Close a server's back beside its supply cage, let warm air out, and tie the 1.0 mm floor to the cage so it can't sag.

Datum (mm): chassis centre x, floor underside z, the wall's outer face. Room: x -220 to the cage's side at 65.7.

Through it:
- jacks 16 x 13.3 at x -34, -55, -76, and USB 14.2 square at 27, all from z 5.6
- VGA with its screws, 30 x 8, at -1, z 12
- display 10.6 x 8.6 at 47, z 11
- 5 mm buttons at -95 and -104, z 11
- network card 76 x 14 at -156, z 12.2; its M3 screw at -200, z 10

Flat perforated card brackets, centred z 30.4, show at x -10 to 52, -87 to -26 and -200 to -107, in frames 13, 19 and 13 inside. Their carriers rest at z 40.6, with M3 screws at x -20 and -102, 7 inside. The carriers' screw ears come down from above at x -213 to -208, -91 to -86 and 55 to 60, as near as 3 to the wall's outer face. Cover screw: -213, z 33. 3,000 yearly.

I fold this from 1.0 mm galvanised steel. A foot flange lies on the floor with four rivet holes, and a top flange at z 40.6 carries the card carriers. Both turn inward 11.5 mm and stiffen the sheet. At the cage a third flange, 10 mm high, lies flat against its side with one rivet. Through it the cage holds up the floor's rear edge.

M3 needs more than 1 mm of thread, so the holes for the carriers and the network card are drawn into collars, giving 2 mm. The cover screw gets a 4.2 mm hole for a pressed-in standoff.

The card brackets' frames lie deeper than the wall, so under each window a sill runs inward and stops 0.6 mm short of them. The middle window is open at the top.

Where these leave room, the sheet is perforated with 2.4 mm squares at 4 mm pitch. The pattern is 36 % open, but only 62 squares fit in the back, 357 mm² in all, so much of the air must leave through the card brackets' own holes. The top flange's 39 squares lie outside those brackets, so they don't add to this. So many small holes, with collars and flanges, suit a progressive tool that punches many at a stroke.

The model, in CadQuery:

```python
"""Rear wall. y runs rearward from the server's front; the wall's outer face is at y = 822."""

import cadquery as cq

HEIGHT = 43.6
PAN_T = 1.0
REAR = 822
COVER_SCREW = (-213, 33)
RIVET_HOLE = 2.6
COLLAR = 1.0
JACK_X, USB_X, VGA_X, CODE_X, SWITCH_X, PORT_Z = (-34, -55, -76), 27, -1, 47, (-95, -104), 12
NIC_X = -156
NIC_Z = 12.2
NIC_SCREW = (-200, 10)
CAGE_X = 65.7
TIE_RIVET, TIE_W = (811, 33.6), 10  # a flange ties the rear wall to the supply cage
WALL_RIVETS, RISER_Z, SLOT_Z = [(x, 815) for x in (-211, -100, -20, 50)], 40.6, 30.4
SLOTS = [(-10, 52, 809), (-87, -26, 803), (-200, -107, 809)]  # each window's sides, and the face behind it
RISER_SCREWS = [(-20, 815), (-102, 815)]


def about(middle, size):
    return middle - size / 2, middle + size / 2


def block(x, y, z):
    size = [b - a for a, b in (x, y, z)]
    return cq.Workplane("XY").box(*size, centered=False).translate((x[0], y[0], z[0]))


def bent(outer, inner, edges):
    """Bent sheet between an outer and an inner block, rounded at the given edges."""
    return block(*outer).edges(edges).fillet(2 * PAN_T).cut(block(*inner).edges(edges).fillet(PAN_T))


PORTS = ([(about(x, 16.4), (5.4, 19.2)) for x in JACK_X] + [(about(USB_X, 14.6), (5.4, 20)), (about(VGA_X, 31), about(PORT_Z, 11)),
         (about(CODE_X, 11), about(PORT_Z - 1, 9)), (about(NIC_X, 76.6), about(NIC_Z, 14.4))])

inside, sill = REAR - PAN_T, 23.5
solid = PORTS + [((a, b), (22, HEIGHT)) for a, b, _ in SLOTS] + [((-26, CAGE_X), (21, HEIGHT)), ((-220, -200), (27, HEIGHT)),
                 (about(NIC_SCREW[0], 8), about(NIC_SCREW[1], 8))] + [(about(x, 5.4), about(PORT_Z - 1, 5.4)) for x in SWITCH_X]
vents = [(x, z) for x in range(-214, 62, 4) for z in (6.4 + 4 * j for j in range(8))
         if not any(u[0] - 2.3 < x < u[1] + 2.3 and v[0] - 2.3 < z < v[1] + 2.3 for u, v in solid)]

# the wall with its foot and top flange
span = (-218.8, CAGE_X - 0.2)
wall = bent(
    (span, (810.5, REAR), (PAN_T, RISER_Z)),
    (span, (810.5, inside), (2 * PAN_T, RISER_Z - PAN_T)),
    "|X and >Y",
)
for x in ((-220, -207), (-98.2, -87), (54.5, CAGE_X)):  # the card carriers' screw ears pass here
    wall = wall.cut(block(x, (800, REAR), (RISER_Z - 2 * PAN_T, HEIGHT)))

# the tie to the supply cage
tie, low = CAGE_X - PAN_T / 2, TIE_RIVET[1] - TIE_W / 2
tie_end = TIE_RIVET[0] - TIE_W / 2
wall = wall.cut(block((tie - 3, CAGE_X), (800, REAR), (low - 2, HEIGHT)))
wall = wall.union(bent(
    ((tie - 4, CAGE_X), (tie_end, REAR), (low, low + TIE_W)),
    ((tie - 4, CAGE_X - PAN_T), (tie_end, inside), (low, low + TIE_W)),
    ">X and >Y",
))
wall = wall.cut(
    cq.Workplane("YZ", origin=(CAGE_X, 0, 0)).pushPoints([TIE_RIVET]).circle(RIVET_HOLE / 2).extrude(-PAN_T)
)

# the slot windows, each with a bent sill
for i, (a, b, face) in enumerate(SLOTS):
    wall = wall.cut(block((a, b), (800, REAR), (sill - 2, HEIGHT if i == 1 else SLOT_Z + 6)))
    sides = (a + 1.2, b - 1.2)
    wall = wall.union(bent(
        (sides, (face + 0.6, REAR), (sill - 3, sill + PAN_T / 2)),
        (sides, (face + 0.6, inside), (sill - 3, sill - PAN_T / 2)),
        ">Y and >Z",
    ))

# ports, vents and screw holes through the rear
for u, v in PORTS:
    wall = wall.cut(block(u, (inside, REAR), v))
rear = cq.Workplane("XZ", origin=(0, REAR, 0))
wall = (
    wall.cut(rear.pushPoints(vents).rect(2.4, 2.4).extrude(PAN_T))
    .cut(rear.pushPoints([(x, PORT_Z - 1) for x in SWITCH_X]).circle(2.7).extrude(PAN_T))
    .cut(rear.pushPoints([COVER_SCREW]).circle(2.1).extrude(PAN_T))
)

# vents in the top flange and rivet holes in the foot
top = cq.Workplane("XY", origin=(0, 0, RISER_Z))
top_vents = [(x, 815) for x in (*range(-198, -108, 4), *range(-10, 52, 4))]
wall = wall.cut(top.pushPoints(top_vents).rect(2.4, 2.4).extrude(-PAN_T))
wall = wall.cut(cq.Workplane("XY").pushPoints(WALL_RIVETS).circle(RIVET_HOLE / 2).extrude(3))

# drawn collars, tapped M3
depth = PAN_T + COLLAR
wall = (
    wall.union(top.pushPoints(RISER_SCREWS).circle((3 + PAN_T) / 2).extrude(-depth))
    .cut(top.pushPoints(RISER_SCREWS).circle(3 / 2).extrude(-depth))
    .union(rear.pushPoints([NIC_SCREW]).circle((3 + PAN_T) / 2).extrude(depth))
    .cut(rear.pushPoints([NIC_SCREW]).circle(3 / 2).extrude(depth))
)

result = wall
```
